The narrow waist of a quadcopter's body consists of two 1.5 mm plates, 21 mm apart, and upright pieces along both edges, 58.5 mm apart between centres, must close it into a box against a twist of up to 4.5 N m from one arm's thrust. Measured along the body from the centre of a 5 mm post, each piece enters mortises 1.6 mm wide, centred at 8.5 and 81.5 mm in both plates, 7.1 mm long in the lower and 6.95 mm in the upper; it is bonded below, and the upper plate must pull off. A battery strap, 15 mm wide and 2 mm thick, crosses on the lower plate at 65.5 mm, and the electronics inside need air; 8,000 pieces a year are required.

A closed box carries twist as shear in its walls, which a thin upright sheet does well. The two walls stand 58.5 mm apart and the plates 22.5 mm, centre to centre, so the shear flow is 4,500 / (2 × 58.5 × 22.5) = 1.7 N/mm, or about 1.1 MPa in a full 1.5 mm wall and about twice that where only half its height is left. The upper plate holds the web only by its two tenons, which share 1.7 × 80 = 136 N along the body: about 6.5 MPa of shear in their 7 × 1.5 mm roots, and 38 MPa where their ends bear on 1.5 × 1.2 mm. Phenolic laminate is ample for that, and routing cuts the whole profile from sheet.

The web is 80 mm long and fills the 21 mm between the plates. It starts 2.5 mm from the post's surface. A tenon at each end runs through both plates, with round reliefs at the roots so that the long edges bear flat. Each tenon is 7 mm long, which leaves 0.1 mm of play for the bond below and a press of 0.05 mm above, from which the upper plate pulls off.

An arch 17 mm wide leaves 1 mm on each side of the strap. It is 10 mm high, and 11 mm of web stays above it. Three 10 mm holes on the centre line let air through and leave 5.5 mm above and below.

CAD program (OpenSCAD, mm):

```openscad
// Spine web. Lies flat; its x runs from the centre post along the body and its y is up. A battery strap passes through its arch

$fn = 96;

PLATE_T = 1.5;
GAP = 21;  // between the main plates
CUT_R = 0.8;  // inside corners left by the router
TENON_L = 7;
WEB_ENDS = [5, 85];
WEB_VENTS = [20, 34, 48];
WEB_VENT_D = 10;
WEB_ARCH_H = 10;
STRAP_W = 15;
STRAP_AT = 65.5;

WEB_TENONS = [WEB_ENDS[0] + TENON_L / 2, WEB_ENDS[1] - TENON_L / 2];

near = WEB_ENDS[0];
far = WEB_ENDS[1];

module rounded_rectangle(size, radius) {
    offset(r = radius)
        offset(delta = -radius)
            square(size, center = true);
}

// Open at the bottom edge of the web, with rounded corners at its top
module arch(radius = 4) {
    width = STRAP_W + 2;
    top = WEB_ARCH_H - GAP / 2;
    translate([STRAP_AT, 0])
        hull() {
            for (s = [-1, 1])
                translate([s * (width / 2 - radius), top - radius])
                    circle(radius);
            translate([-width / 2, -GAP])
                square([width, 1]);
        }
}

module web() {
    linear_extrude(PLATE_T)
        difference() {
            union() {
                translate([(near + far) / 2, 0])
                    square([far - near, GAP], center = true);
                for (x = WEB_TENONS)
                    translate([x, 0])
                        rounded_rectangle([TENON_L, GAP + 2 * PLATE_T], 0.3);
            }
            // reliefs at the tenons' roots
            for (x = [near + TENON_L + CUT_R, far - TENON_L - CUT_R], s = [1, -1])
                translate([x, s * GAP / 2])
                    circle(CUT_R);
            for (x = WEB_VENTS)
                translate([x, 0])
                    circle(d = WEB_VENT_D);
            arch();
        }
}

web();
```
